A motor's electronics sit in a metal tray with a screwed lid, and the joint between them must keep out water jets. 600 gaskets a year are needed. Measure x from the tray's front end and y from its centreline.

- Tray and lid are 189 x 70 mm outside, with 4 mm corners and walls of 3.5 mm.
- The rim widens at the screws: in the front corners to x = 15 and in to |y| = 15; from x = 115 to 125 in to |y| = 22; in the rear corners from x = 177 and |y| = 23.
- Metal stops hold the faces 1 mm apart: 5.5 mm pads round the screws at (10, ±20) and (120, ±27), and both rear corners beyond x = 181.25 and |y| = 27.25.
- The lid reaches 85 °C.
- The lid must come off for service.

The metal stops fix the gap at 1 mm, so the seal has to be soft enough to close without holding the lid off them. I take closed-cell EPDM foam sheet, 1.5 mm thick, which is squeezed by a third. EPDM stands the lid's 85 °C, at which polyethylene foam would soften and stay flat. Closed cells don't soak up water. It is die-cut in one piece, so there is no joint to leak.

The foam follows the rim and is 3.5 mm wide along the walls. It keeps 0.2 mm away from each stop, so none gets trapped on the metal.

Round the four front and middle screws the rim alone would leave only about 2 mm of foam on the inner side. There the gasket bulges into the tray, to keep a web of 3.2 mm all round the stop, which doesn't tear so easily in handling. The bulge hangs free of the rim, so the squeezed seal there is still only 2 mm wide. At the rear it passes inside the corner stops, 4 mm wide, so those two screws lie outside the seal.

The part in FreeCAD (millimetres):

```python
"""Lid gasket."""

import math

import FreeCAD as App
import Part
from FreeCAD import Vector

FRAME = 70
DRIVE_L = 189
DRIVE_RADIUS = 4
GASKET_FREE = 1.5
GASKET_PLAY = 0.2
GASKET_WEB = 3.2
LID_STOP_D = 5.5
TRAY_WALL = 3.5
TRAY_CORNER = 3.5
LID_SCREWS_AT, LID_BOSS_D = ((10, 20), (120, 27), (184, 30)), 10


def pairs(*places):
    """Each place and its mirror image across the x axis."""
    return [(x, side * y) for x, y in places for side in (1, -1)]


def outline(*points):
    """A closed outline through (x, y) with square corners; the third number rounds that corner."""
    corners = [Vector(x, y, 0) for x, y, radius in points]
    arcs = []
    for i, (x, y, radius) in enumerate(points):
        corner = corners[i]
        back = (corners[i - 1] - corner).normalize() * radius
        ahead = (corners[(i + 1) % len(corners)] - corner).normalize() * radius
        middle = corner + (back + ahead) * (1 - math.sqrt(0.5))
        arcs.append((corner + back, middle, corner + ahead))
    edges = []
    for i, (start, middle, end) in enumerate(arcs):
        edges.append(Part.Arc(start, middle, end).toShape())
        edges.append(Part.LineSegment(end, arcs[(i + 1) % len(arcs)][0]).toShape())
    return Part.Face(Part.Wire(edges))


def rounded_rectangle(x, y, length, width, radius):
    """A rounded rectangle centred on (x, y)."""
    x1, x2 = x - length / 2, x + length / 2
    y1, y2 = y - width / 2, y + width / 2
    return outline((x1, y1, radius), (x2, y1, radius), (x2, y2, radius), (x1, y2, radius))


def drive_plan():
    return rounded_rectangle(DRIVE_L / 2, 0, DRIVE_L, FRAME, DRIVE_RADIUS)


def mirrored(*half):
    """The outline through those corners and their mirror images across the x axis."""
    return outline(*[(x, -y, radius) for x, y, radius in half], *half[::-1])


def room_side():
    """Half of the room inside the walls, with a lug for each lid screw."""
    (x1, y1), (x2, y2), (x3, y3) = LID_SCREWS_AT
    lug, side, end, r = LID_BOSS_D / 2, FRAME / 2 - TRAY_WALL, DRIVE_L - TRAY_WALL, TRAY_CORNER
    return [(TRAY_WALL, y1 - lug, r), (x1 + lug, y1 - lug, lug - 1), (x1 + lug, side, r), (x2 - lug, side, r), (x2 - lug, y2 - lug, lug - 1), (x2 + lug, y2 - lug, lug - 1),
            (x2 + lug, side, r), (x3 - lug - 2, side, r), (x3 - lug - 2, y3 - lug - 2, lug - 1), (end, y3 - lug - 2, r)]


def drive_room():
    return mirrored(*room_side())


def lid_stops(play=0.0):
    """A pad round each lid screw, as high as the gasket."""
    (x, y), r = LID_SCREWS_AT[2], LID_STOP_D / 2 + play
    stops = [Part.makeCylinder(r, GASKET_FREE, Vector(px, py, 0)) for px, py in pairs(*LID_SCREWS_AT[:2])]
    for px, py in pairs((DRIVE_L, FRAME / 2)):
        pad = rounded_rectangle(px, py, 2 * (DRIVE_L - x + r), FRAME - 2 * (y - r), r)
        stops.append(pad.extrude(Vector(0, 0, GASKET_FREE)))
    return stops


def lid_gasket():
    height = Vector(0, 0, GASKET_FREE)
    gasket = drive_plan().extrude(height).cut(drive_room().extrude(height))
    webs = []
    for x, y in pairs(*LID_SCREWS_AT[:2]):
        web = Part.makeCylinder(LID_STOP_D / 2 + GASKET_PLAY + GASKET_WEB, GASKET_FREE, Vector(x, y, 0))
        # the seam faces the outer wall, inside the lug
        webs.append(web.rotated(Vector(x, y, 0), Vector(0, 0, 1), 90 if y > 0 else -90))
    gasket = gasket.multiFuse(webs).removeSplitter()
    for stop in lid_stops(GASKET_PLAY):
        gasket = gasket.cut(stop)
    return gasket.removeSplitter()


result = lid_gasket()
Part.show(result)
```
